The elbow link of a robot has a large window through which its cables are fitted and its drive is plugged in. It needs a lid.

Sizes in mm from the elbow axis, heights from the link's machined face:
- Face outline: round, radius 121, about the axis. On one side it runs on to 252, 240 wide there, with corners of radius 92. The face is 14 wide all round.
- Underneath: the drive's plug stands 12 above the face. A cable bundle about 35 thick runs from the long end to the axis. Its centre is 15 above the face between 116 and 38 from the axis, and dips into the link at both ends.
- The drive is a 2.8 kW motor with a brake. Part of its heat leaves through the lid, on the round side, into still air.
- Must keep out oil mist and grinding dust, take a knock from a passing part, and come off for service.
- It rides on the arm, so keep it light.
- Quantity: 150 a year.

A domed lid about 240 by 370 mm with fins could be pressed or die cast, but 150 a year don't keep such tools busy. I sand cast it thin in A356, which is light and carries heat well.

The bundle reaches 15 + 17.5 = 32.5 mm over the face. With a 5 mm wall the dome is therefore 40 mm high. Its curve also stiffens the wall against knocks.

Over the motor's round side run nine fins, 9 mm wide at a pitch of 22, with grooves 7 mm deep. Each pitch gains 14 mm of flank, some 60 % more surface. There the wall is thicker inside, so about 4 mm remains under a groove. The long end, where the cables need the room, stays smooth.

The rim is milled flat for liquid gasket. Ten M5 screws, at most 109 mm apart, press it down. Their heads sit in pockets on 7 mm seats, backed by bosses inside. The lid is painted.

The part in build123d (millimetres):

```python
"""Elbow cover."""

import math
from collections import namedtuple
from dataclasses import dataclass
from functools import cache
from build123d import *

STOCK = 3  # on the machined faces of castings
DRAFT = 1.5
LEAD_IN = 0.5
CUTTER_R = 10  # the corners of milled flats
UP = (Align.CENTER, Align.CENTER, Align.MIN)
Thread = namedtuple("Thread", "pitch clear head sink")
M = {3: Thread(0.5, 3.4, 5.5, 6.5), 4: Thread(0.7, 4.5, 7, 8), 5: Thread(0.8, 5.5, 8.5, 10), 6: Thread(1, 6.6, 10, 11), 8: Thread(1.25, 9, 13, 15),
     10: Thread(1.5, 11, 16, 18), 12: Thread(1.75, 13.5, 18, 20), 16: Thread(2, 17.5, 24, 26), 20: Thread(2.5, 22, 30, 33)}


def polar(r, angles):
    return [(r * math.cos(math.radians(a)), r * math.sin(math.radians(a))) for a in angles]


def both_sides(spots):
    return [(u, side * v) for u, v in spots for side in (1, -1)]


def facing(way, at, u=0, v=0):
    """The plane at that coordinate which looks along way ("+X" to "-Z"); u and v shift its origin along the other two axes."""
    sign, k = (1 if way[0] == "+" else -1), "XYZ".index(way[1])
    origin = [u, v]
    origin.insert(k, at)
    return Plane(origin, x_dir=(0, 1, 0) if k == 0 else (1, 0, 0), z_dir=[sign * (i == k) for i in range(3)])


@dataclass
class Holes:
    """Like holes that go in from a plane. A thread is drawn at its major diameter; a counterbore has its floor on the plane and is open for rise above it."""
    plane: Plane
    spots: list
    d: float
    depth: float
    kind: str = "drill"  # "drill", "tap" or "ream"
    through: bool = False
    sink: float = 0
    rise: float = 0
    pitch: float = 0
    drilled: float = 0  # the depth of the drill under a thread or a reamed hole
    notches: list = ()  # the angle toward which each counterbore is open

    def __post_init__(self):
        if self.kind == "tap":
            self.pitch = self.pitch or M[self.d].pitch
        self.core = round(self.d - self.pitch + 1e-6, 1) if self.kind == "tap" else self.d - 0.2 * (self.kind == "ream")
        self.drilled = self.drilled or self.depth + (0 if self.through or self.kind == "drill" else 2.5 * self.pitch + 0.5 if self.kind == "tap" else 1)


def cleared(plane, spots, m, grip, rise=0, sink=0):
    """Clearance holes for screws whose heads bear on the plane."""
    return Holes(plane, spots, M[m].clear, grip, through=True, sink=(sink or M[m].sink) * bool(rise), rise=rise)


@dataclass
class Flat:
    """A milled flat or slot: a rectangle with round corners about the plane's origin."""
    plane: Plane
    length: float
    width: float
    corner: float = CUTTER_R


class Round(float):
    """The radius of a rounded corner in a turned shape."""


ELBOW_COVER = [(0, 121, 252, 120, 92), (11, 119.5, 249, 118.5, 90), (22, 114, 241, 113, 84), (31, 100, 220, 99, 72), (37, 78, 188, 77, 56), (40, 48, 150, 47, 36)]
COVER_WALL = 5
COVER_SEAT = 7
COVER_SINK = 14.3
COVER_BOSS = 11.5
ELBOW_COVER_SCREWS = both_sides(polar(115, (155, 112)) + [(66, 114), (172, 113), (243, 50)])
FINS, FIN_PITCH, FIN_T, FIN_DEPTH, FIN_LINE = 9, 22, 9, 7, (12, 36, 56)  # the grooves end at a line 12 from the elbow axis, on its round side, which draws back to 36 in the middle over a width of 2 x 56


def named(**features):
    return namedtuple("Work", features)(**features)


def cover_work(rows, spots):
    rim, screws = keyhole(*rows[0][1:], draft=0).outer_wire(), cleared(facing("+Z", COVER_SEAT), spots, 5, COVER_SEAT, 30, COVER_SINK)
    outward = [rim.closest_points(Vector(spot))[0] - Vector(spot) for spot in spots]
    screws.notches = [round(math.degrees(math.atan2(way.Y, way.X))) for way in outward]
    return named(rim=Flat(facing("-Z", 0, 60), 440, 300), screws=screws)


def chamfered(points):
    """The (radius, z) corners of a turned shape. A third number chamfers that corner; a Round gives the two ends of its arc."""
    corners = []
    for before, (r, z, *edge), after in zip(points[-1:] + points, points, points[1:] + points[:1]):
        corners += [(r + (p[0] - r) * edge[0] / math.dist(p[:2], (r, z)), z + (p[1] - z) * edge[0] / math.dist(p[:2], (r, z))) for p in (before, after)] if edge else [(r, z)]
    return corners


def half_section(points):
    with BuildSketch(Plane.XZ) as sketch:
        with BuildLine():
            Polyline(*chamfered([corner[:2] if isinstance(corner[-1], Round) else corner for corner in points]), close=True)
        make_face()
        for r, z, radius in (corner for corner in points if isinstance(corner[-1], Round)):
            fillet(vertices().sort_by_distance((r, z, 0))[0], radius)
    return sketch.sketch


def turned(points):
    with BuildPart() as part:
        revolve(half_section(points), Axis.Z)
    return part.part


def hole_tools(h):
    r, core, past = h.d / 2, h.core / 2, 0.5 * h.through
    points = [(0, h.rise), (h.sink / 2, h.rise), (h.sink / 2, 0), (r, 0)] if h.sink else [(0, h.rise), (r, h.rise)]
    points.append((r, -h.depth - past))
    if h.drilled > h.depth:
        points += [(core, -h.depth), (core, -h.drilled)]
    points.append((0, -h.drilled - (past or core * math.tan(math.radians(31)))))
    tool = turned(points)
    if h.notches:
        tool += Solid.make_box(h.sink, h.sink, h.rise, Plane((0, -h.sink / 2, 0)))
    return [tool.moved(h.plane.location * Pos(*spot) * Rot(0, 0, turn)) for spot, turn in zip(h.spots, h.notches or [0] * len(h.spots))]


def seat_tool(seat):
    points, z = [(0, seat.clear)] + ([(seat.face, seat.clear), (seat.face, 0)] if seat.face else []), 0
    for k, (r, depth) in enumerate(seat.steps):
        if k == seat.pilot:
            points += [(r + LEAD_IN, seat.clear)] * (len(points) == 1) + [(r + LEAD_IN, z), (r, z - LEAD_IN)]
        else:
            points.append((r, z if len(points) > 1 else seat.clear))
        z = -depth
        points.append((r, z))
    return turned(points + [(0, z)]).moved(seat.plane.location)


def flat_tool(flat):
    with BuildPart() as tool:
        with BuildSketch(flat.plane):
            if flat.corner < flat.width / 2:
                RectangleRounded(flat.length, flat.width, flat.corner)
            else:
                SlotOverall(flat.length, flat.width)
        extrude(amount=20)
    return tool.part


def machine(work):
    """Takes the flats, seats and holes off the part that is being built."""
    for feature in work:
        if not isinstance(feature, Holes):
            add(flat_tool(feature) if isinstance(feature, Flat) else seat_tool(feature), mode=Mode.SUBTRACT)
    add([tool for feature in work if isinstance(feature, Holes) for tool in hole_tools(feature)], mode=Mode.SUBTRACT)


def even(rows, count):
    """Rows at even steps, on curves that pass through the given ones and never overshoot them."""
    steps = [math.hypot(b[0] - a[0], max(abs(v - u) for u, v in zip(a[1:5], b[1:5]))) for a, b in zip(rows, rows[1:])]
    rates = [[(v - u) / h for u, v in zip(a, b)] for a, b, h in zip(rows, rows[1:], steps)]
    slopes = [rates[0], *([2 * p * q / (p + q) if p * q > 0 else 0 for p, q in zip(a, b)] for a, b in zip(rates, rates[1:])), rates[-1]]
    out = []
    for i in range(count):
        s, k = i * sum(steps) / (count - 1), 0
        while k < len(steps) - 1 and s > steps[k]:
            s, k = s - steps[k], k + 1
        t, h = s / steps[k], steps[k]
        out.append([(1 + 2 * t) * (1 - t) ** 2 * a + t * (1 - t) ** 2 * h * p + t * t * (3 - 2 * t) * b + t * t * (t - 1) * h * q
                    for a, b, p, q in zip(rows[k], rows[k + 1], slopes[k], slopes[k + 1])])
    return out


def keyhole(r, end, half, corner, draft=DRAFT):
    """An outline that is round about the joint and has a tail along +x, whose end leans back from the parting by the draft."""
    with BuildSketch() as sketch:
        with BuildLine():
            angle = 1.6 * math.atan2(r - half, end - corner)
            back = end - (half - corner) * math.tan(math.radians(draft))
            shoulder, neck = (r * math.sin(angle), r * math.cos(angle)), (back - corner, half)
            for side in (1, -1):
                a, b = (shoulder[0], side * shoulder[1]), (neck[0], side * neck[1])
                Spline(a, b, tangents=[(math.cos(angle), -side * math.sin(angle)), (1, 0)])
                TangentArc(b, (back, side * (half - corner)), tangent=(1, 0))
            Polyline((back, half - corner), *[(end, 0)] * bool(draft), (back, corner - half))
            ThreePointArc(shoulder, (-r, 0), (shoulder[0], -shoulder[1]))
        make_face()
    return sketch.face()


def dome(rows, wall=0, below=STOCK):
    """A cover's outside or, with a wall, the room under it."""
    rows = [(-below, *rows[0][1:])] + rows[1:]
    with BuildPart() as body:
        sections = []
        for z, *sizes in even(rows, 28):
            up = max(z, 0) / rows[-1][0]
            sections.append(Plane.XY.offset(z - wall * up ** 2) * keyhole(*(size - wall * math.sqrt(max(0, 1 - up ** 3)) for size in sizes), draft=0))
        loft(sections)
    return body.part


@cache
def elbow_cover_skin():
    low, high, width = FIN_LINE
    end = lambda y: (-low - (high - low) * math.cos(math.pi / 2 * min(1, abs(y) / width)) ** 2, y)
    edges = [-130, *(FIN_PITCH * (k - FINS // 2) + side * FIN_T / 2 for k in range(FINS) for side in (-1, 1)), 130]
    with BuildPart() as grooves:
        with BuildSketch(Plane.XY.offset(10)):
            for y0, y1 in zip(edges[::2], edges[1::2]):
                Polygon((-140, y0), end(y0), end(y1), (-140, y1), align=None)
        extrude(amount=35, taper=-2)
        add(dome(ELBOW_COVER, FIN_DEPTH), mode=Mode.SUBTRACT)
    with BuildPart() as cover:
        add(dome(ELBOW_COVER))
        add(grooves.part, mode=Mode.SUBTRACT)
    return cover.part


def cover_room(rows, screws, finned=False):
    with BuildPart() as room:
        add(dome(rows, COVER_WALL, 2 * STOCK))
        if finned:  # the wall is thicker under the grooves
            with BuildPart(mode=Mode.SUBTRACT):
                with Locations((2, 0, 0)):
                    Box(150, 300, 120, align=(Align.MAX, Align.CENTER, Align.CENTER))
                add(dome(rows, COVER_WALL + FIN_DEPTH - 1, 3 * STOCK), mode=Mode.SUBTRACT)
        with Locations(*[(x, y, -3 * STOCK) for x, y in screws]):
            Cone(COVER_BOSS, COVER_BOSS + 2, 60, align=UP, mode=Mode.SUBTRACT)
    return room.part


skin = elbow_cover_skin()
rows = ELBOW_COVER
screws = ELBOW_COVER_SCREWS
finned = True

with BuildPart() as cover:
    add(skin)
    add(cover_room(rows, screws, finned), mode=Mode.SUBTRACT)
    machine(cover_work(rows, screws))

result = cover.part
```
